A mower must know when a hand holds its carrying grip. A capacitive sensor does this through the plastic rear wall of the housing, and needs a conductive surface behind that wall. We need 30,000 a year.

Datum: the midpoint between the tops of two bosses inside the housing.

1. The bosses stand 44 mm to each side, 5.8 mm across, with 2.4 mm pilot holes for 2.9 mm screws.
2. The wall's inner face is 8.9 mm behind the datum at boss level, and leans in to 6.3 mm at 22 mm lower down. It is flat for 80 mm to each side.
3. A step in the floor lies 25 mm below the datum, and the battery bay's wall 6.5 mm ahead of it.
4. At least 1,800 mm² must face the wall, close to it.
5. One wire with a ring terminal connects to it.
6. The place is dry, at 0 to 50 °C, and carries no load.

The part needs area, conductivity and a place for a terminal, and hardly any strength. Galvanised steel strip of 0.5 mm, blanked and pierced in one stroke and bent once, gives all three.

The upright plate is 100 mm wide and hangs 22 mm down, about 2,100 mm² facing the wall. It stands 6 mm behind the boss line. That leaves 0.3 mm to the leaning wall at the lower edge, where the two are closest, and 3 mm to the step in the floor.

The flange reaches 10.5 mm forward over both bosses and stops 2 mm short of the battery bay. Its two 3.3 mm holes take the screws, and one of these also clamps the ring terminal. The single bend, of 1 mm inside radius, keeps the thin plate straight across its width.

CAD program (CadQuery, mm):

```python
"""Grip electrode. Its flange lies on z = 0, and its plate hangs at x = 0, which is 6 mm behind the brief's datum; x points forward.
SENSE_AT and SENSE_SCREWS are places in the whole mower, counted from the ground under its rear axle."""

import cadquery as cq

SMALL_CLEAR = 3.3
SENSE_AT, SENSE_HALF, SENSE_LEGS, SENSE_T, SENSE_R = (-68, 0, 88), 50, (10.5, 22), 0.5, 1  # angle of sheet inside the tub's rear wall, which senses a hand in the grip
SENSE_SCREWS = [(-62, 44)]


def pairs(places):
    """Each place on the left, and its twin on the right."""
    return [(p[0], side * p[1], *p[2:]) for p in places for side in (1, -1)]


(flange, plate), t = SENSE_LEGS, SENSE_T
electrode = (
    cq.Workplane("XZ")
    .moveTo(0, -plate)
    .lineTo(0, -SENSE_R)
    .tangentArcPoint((SENSE_R + t, t), relative=False)
    .lineTo(flange, t)
    .lineTo(flange, 0)
    .lineTo(SENSE_R + t, 0)
    .tangentArcPoint((t, -SENSE_R), relative=False)
    .lineTo(t, -plate)
    .close()
    .extrude(SENSE_HALF, both=True)
)
screws = (
    cq.Workplane("XY")
    .pushPoints([(x - SENSE_AT[0], y) for x, y in pairs(SENSE_SCREWS)])
    .circle(SMALL_CLEAR / 2)
    .extrude(t)
)

result = electrode.cut(screws)
```
